A 3 m clamping beam is straightened by a bent tension bar along its back. At mid-length, a nut on this part spreads the bar from the beam and so sets the crown.

Distances are from the inside of the bar's bend, toward the beam:
1. The tension bar is round, 30 mm thick, of weldable steel.
2. A block welded to the beam begins at 94 mm and is 30 mm deep. It has a 17.5 mm hole in line with this part.
3. An M16 nut, 15 mm high, bears on the block's near face. It must be reachable with a spanner.
4. The part must stay guided in the hole while the bar is drawn out by a few millimetres.
5. The push is up to 17 kN, steady.

We need 100 a year, painted with the beam.

This is a short strut with a thread, so I cut it from M16 threaded bar in S355. That grade welds to the tension bar without special care. 17 kN on the thread's 157 mm² is 108 MPa, well below the 355 MPa yield, and only some 79 mm stands free between the nut and the bend, so buckling is no concern.

The length is 120 mm. 94 mm spans the gap to the block and 26 mm enters its hole. The end therefore stays guided as the crown is wound up, and it doesn't come out on the block's far side. One end is left square, to sit in the bend for welding. The other has a 1.5 mm chamfer, so that the nut starts easily.

CAD program (build123d, mm):

```python
"""Beam stud."""

from math import radians, sin, tan
from build123d import *

BEAM_STUD_L = 120


def outline(points):
    """A face through the points; a third number rounds that corner."""
    corners, turns = [Vector(*p[:2]) for p in points], []
    for k, (point, corner) in enumerate(zip(points, corners)):
        if len(point) == 2 or not point[2]:
            turns.append([corner])
            continue
        back, on = (corners[k - 1] - corner).normalized(), (corners[(k + 1) % len(corners)] - corner).normalized()
        half, r = radians(back.get_angle(on)) / 2, point[2]
        turns.append([corner + back * (r / tan(half)), corner + (back + on).normalized() * (r / sin(half) - r), corner + on * (r / tan(half))])
    edges = []
    for turn, following in zip(turns, turns[1:] + turns[:1]):
        if len(turn) == 3:
            edges.append(Edge.make_three_point_arc(*turn))
        if (following[0] - turn[-1]).length > 1e-6:
            edges.append(Edge.make_line(turn[-1], following[0]))
    return Face(Wire(edges))


def turned(profile, mode=Mode.ADD):
    """Revolves the (radius, z) profile about z."""
    revolve(Plane.XZ * outline(profile), Axis.Z, mode=mode)


length = BEAM_STUD_L

with BuildPart() as p:
    turned([(0, 0), (8, 0), (8, length - 1.5), (6.5, length), (0, length)])

result = p.part
```
